- Function: an insulating shroud round one live plug contact, which enters a busway duct. Three per unit, 6,000 a year.
- Heights run from the seat on the unit's base towards the duct.
- The base has a round socket, 34.2 mm across at the seat, 20 mm deep and widening by 0.5° a side.
- A copper strap, 20 x 2 mm, lies 2.5 mm above the seat, leaves to one side and can clamp the part down. Its screw has an 11 mm washer beneath the strap.
- On the strap stands a contact with two leaves, 20 mm across their outsides and 17.5 mm wide. It ends 81 mm up and must stay in line with the bar.
- The duct face is 42 mm up, with a 38 mm round opening. Inside, a live bar 6.35 mm thick presents its edge 57 mm up and must pass between the leaves.
- If the unit is offered up crookedly, one shroud may take the fitter's whole 300 N on its end.
- 600 V, 40 °C, warm copper inside.

A deep insulating shell with slots, at 6,000 a year, suits injection moulding. PBT with 30% glass, flame-retardant, stays stiff beside warm copper.

The tube is 86 mm long, 5 mm more than the contact needs. It widens by 0.5° a side for release, from 33.8 mm at the foot to 35.3 at the mouth, which leaves 1.3 mm all round in the opening. The 2.2 mm wall keeps the bore at 29.4 mm, and the leaves' corners need 26.6.

Two opposite slots take the bar. They are 9 mm wide, narrowing to 8.2, and flare at the mouth to find the bar. They end 44 mm up, 2 mm inside the duct, so the tube is closed where it crosses the box. If one side takes all 300 N on the 64 mm² left at its mouth, the mean stress is 4.7 MPa.

The strap clamps a 2.5 mm floor, whose 12 mm hole clears the washer. The strap's notch opens at the foot, so the mould needs no slide for it. Four ribs, 20.4 mm apart, keep the leaves in line.

The model, in build123d:

```python
"""Tube. Shroud of a plug contact. The strap enters by the notch and clamps the floor to the base."""

from math import radians, tan
from build123d import *

TUBE_D, TUBE_L, TUBE_WALL, TUBE_DRAFT, TUBE_SLOT = 33.8, 86, 2.2, 0.5, (9, 42)
TUBE_HOLE = 12
BAR_T, BAR_W, STRAP_T = 2.5, 20, 2
ON_FLOOR = (Align.CENTER, Align.CENTER, Align.MIN)


def both_sides(half):
    """The points of a right half, followed by their mirror images."""
    return [*half, *[(-x, y) for x, y in reversed(half)]]


def outline(points, r=0):
    """A polygon with rounded corners."""
    with BuildSketch() as shape:
        Polygon(*points, align=None)
        if r:
            fillet(shape.vertices(), r)
    return shape.sketch


slot_w, slot_l = TUBE_SLOT
with BuildPart() as tube:
    flare = TUBE_L * tan(radians(TUBE_DRAFT))
    r, bore = TUBE_D / 2, TUBE_D / 2 - TUBE_WALL
    with BuildSketch(Plane.XZ):
        Polygon((TUBE_HOLE / 2, 0), (r, 0), (r + flare, TUBE_L), (bore + flare, TUBE_L), (bore, BAR_T), (TUBE_HOLE / 2, BAR_T), align=None)
    revolve(axis=Axis.Z)
    with BuildSketch(Plane.XY.offset(BAR_T)):  # ribs that keep the leaves in line with the slots
        with GridLocations(BAR_W + 5.2, 8, 2, 2):
            Rectangle(4.8, 1.8)
    extrude(amount=28, taper=TUBE_DRAFT)
    with BuildSketch(Plane.XZ) as slot:  # slots for the bus bar, with a lead-in
        add(outline(both_sides([(slot_w / 2 - 0.4, TUBE_L - slot_l), (slot_w / 2, TUBE_L - 4), (slot_w / 2 + 6, TUBE_L)])))
        fillet(slot.vertices().group_by(Axis.Y)[0], 3)
    extrude(amount=TUBE_D, both=True, mode=Mode.SUBTRACT)
    with Locations((0, 15)):
        Box(BAR_W + 0.6, 10, BAR_T + STRAP_T + 0.2, align=ON_FLOOR, mode=Mode.SUBTRACT)

result = tube.part
```
